Behind a panel socket, this cover closes the 250 V terminals and takes the push of the plug. Datum: panel face z = 0, rear negative; socket axis; angles from 3 o'clock, anticlockwise.
- Passes a 45 panel hole; ends within 25 of the panel face.
- Clamps a housing ring, 39 to 44.4 across, at z = -2.
- Insert tubes, 11.4 (live) and 13.4 (earth) outside, end at z = -4.
- Sleeves on an 8.75 radius: live at 30 and 150 degrees, 10 across; earth at 270, 12 across. Each runs from z = -17 to -4 and floats 0.6 a side.
- Two M3 screws per sleeve at z = -13.5 and -7.5, pointing to 80, 100 and 270 degrees. Heads 5.6 × 2.4, underside 6.75 from the sleeve's axis, backing off 3.1 or more. They stay captive; a PH1 driver reaches them.
- 4 mm² wires enter from behind.
- Three 2.9 × 13 screws at radius 16, at 90, 210 and 330 degrees, into bosses ending at z = -1.9; two diameters of full thread.
- Push 150 N.

The 45 hole limits everything, so the whole cover stays inside a 44.4 cylinder. A 2 mm plate clamps the housing's ring, and three towers behind it each hold one sleeve, with plastic walls between the poles.

PA6-GF30 V0 stays stiff next to warm terminals and under screw load. It is injection moulded, cores forming the towers' bores.

A 6.2 to 6.5 channel beside each sleeve takes the 5.6 screw heads, so the sleeve cannot turn while its screws are tightened. The driver's slot is only 4.6 to 4.9 wide, which keeps the heads in. The lips' inner faces lean 3 degrees, so the mould's halves can close on each other there without a slide.

Each tower's floor takes the plug's push and has a funnel from 5.6 down to 4.6 for the wire. The cover ends at z = -19.2. The screw seats at z = -6.7 leave 5.9 of full thread in the bosses.

The model, in CadQuery:

```python
"""Terminal cover."""

from math import radians, tan
import cadquery as cq

DRAFT = 0.6
SLOPE = tan(radians(DRAFT))
WALL = 2
PLAY = 0.2
ROOT_R = 0.6
FLANGE = 57.5
RING_R = 22.2
RING_END = -2
LIVE, EARTH, CONTACT_R = 5, 7, 8.75
POLES = [(LIVE, 150), (LIVE, 30), (EARTH, 270)]
BOSS_AT = 16
BOSS_D = 6
CENTRE_CORE_D = 2.6
PILLAR = 5
TUBE = 6.4
TOWER = 9.4
COVER_BACK, COVER_END, END_PLAY = RING_END - WALL, -19.2, 0.4
SCREW_SEAT = -6.7  # leaves two diameters of full thread in the insert
FLOAT = 0.6  # round each pillar: the sleeves follow a plug that leans on the barrel
HUB_R, CHANNEL_W, CHANNEL_WALL, CHANNEL_L = 8, 6.2, 1.6, 11.7
CORNER_R, BLEND_R = CHANNEL_WALL / 2, 1  # at the towers' roots, and up their sides
LIP_T, DRIVER_W = 2.8, 4.6  # the lips pass a PH1 driver, but no screw head or finger
LIP_LEAN = 3  # of the lips' inner faces, between which the mould's halves shut on each other
INLET_D, CLEAR_D = 5, 3.2
SLEEVE_END, PILLAR_L = -17, 13
TOWER_FLOOR = SLEEVE_END - END_PLAY
LIPS = cq.Plane(origin=(CHANNEL_L, 0, TOWER_FLOOR), xDir=(0, 1, 0), normal=(-1, 0, tan(radians(LIP_LEAN))))
LEAD_IN = 0.5
EDGE = 0.3
SCREW_WAY = {150: 100, 30: 80, 270: 270}  # line and neutral are reached from above, earth from below


def terminal(body, angle):
    """A body moved to a contact's place, with x pointing to its screws' heads."""
    return (
        body.rotate((0, 0, 0), (0, 0, 1), SCREW_WAY[angle] - angle)
        .translate((CONTACT_R, 0, 0))
        .rotate((0, 0, 0), (0, 0, 1), angle)
    )


def turned(*profile):
    """A solid of revolution about Z, from (r, z) corners."""
    return cq.Workplane("XZ").polyline(profile).close().revolve(360, (0, 0, 0), (0, 1, 0))


def drafted(d, root, tip, draft=DRAFT):
    """A round boss or hole of diameter d at its root, drafted toward its tip."""
    return turned((0, root), (d / 2, root), (d / 2 - abs(tip - root) * tan(radians(draft)), tip), (0, tip))


def drafted_bar(x, length, width, root, tip):
    """A bar from x outward, drafted toward its tip, where it has the given width."""
    rise = abs(tip - root)
    plane = cq.Plane(origin=(0, 0, root), xDir=(1, 0, 0), normal=(0, 0, tip - root))
    return (
        cq.Workplane(plane)
        .center(x + length / 2, 0)
        .rect(length, width + 2 * rise * SLOPE)
        .extrude(rise, taper=DRAFT)
    )


def tower_bore(pin):
    """A socket for the insert's tube, the room for the sleeve's pillar, and the channel in which its screws key it."""
    socket, room = (pin + TUBE) / 2 + PLAY, (pin + PILLAR) / 2 + FLOAT
    step, end = COVER_BACK - END_PLAY, TOWER_FLOOR
    return (
        turned((0, RING_END), (socket + 0.1, RING_END), (socket, step), (room + PILLAR_L * SLOPE, step - LEAD_IN), (room, end), (0, end))
        .union(drafted_bar(0, CHANNEL_L + LIP_T, CHANNEL_W, RING_END, end))
        .edges("<Z")
        .fillet(ROOT_R)
        .cut(cq.Workplane(LIPS).rect(60, 60).extrude(-20))
    )


# Three towers with their hoods, blended into each other and into the plate
cover = drafted(2 * HUB_R, COVER_BACK, COVER_END)
for pin, angle in POLES:
    cover = cover.union(terminal(drafted(pin + TOWER, COVER_BACK, COVER_END), angle))
    hood = drafted_bar(0, CHANNEL_L + LIP_T, CHANNEL_W + 2 * CHANNEL_WALL, COVER_BACK, COVER_END)
    cover = cover.union(terminal(hood, angle))
cover = cover.edges().filter(lambda e: COVER_END + 1 < e.Center().z < COVER_BACK - 1).fillet(BLEND_R)
cover = cover.union(drafted(FLANGE, RING_END, COVER_BACK))
roots = cover.faces("|Z").faces("<Z[1]").val().innerWires()[0].Edges()
cover = cover.newObject(roots).fillet(CORNER_R)
cover = cover.intersect(drafted(2 * RING_R, RING_END, COVER_END))  # passes the panel's cut-out

for pin, angle in POLES:
    cover = cover.cut(terminal(tower_bore(pin), angle))
    inlet = turned((0, COVER_END), (INLET_D / 2 + EDGE, COVER_END), (INLET_D / 2 - EDGE, SLEEVE_END), (0, SLEEVE_END))
    cover = cover.cut(terminal(inlet, angle))
    # Slot for the driver, between the lips that keep the screws captive
    slot = drafted_bar(CHANNEL_L - PLAY, 2 * LIP_T, DRIVER_W, COVER_END, COVER_BACK)
    cover = cover.cut(terminal(slot, angle))
cover = cover.cut(drafted(CENTRE_CORE_D, COVER_END, COVER_BACK))

# Screw bosses between the contacts
between_contacts = cq.Workplane("XY").polarArray(BOSS_AT, 90, 360, 3)
boss_d = BOSS_D + 2 * PLAY
boss = drafted(boss_d, COVER_BACK, SCREW_SEAT).val()
cover = (
    cover.union(between_contacts.eachpoint(lambda place: boss.moved(place)))
    .edges("%CIRCLE")
    .filter(lambda e: abs(e.radius() - boss_d / 2) < 1e-3 and abs(e.Center().z - COVER_BACK) < 1e-3)
    .fillet(ROOT_R)
    .cut(between_contacts.circle(CLEAR_D / 2).extrude(COVER_END))
)

result = cover
```
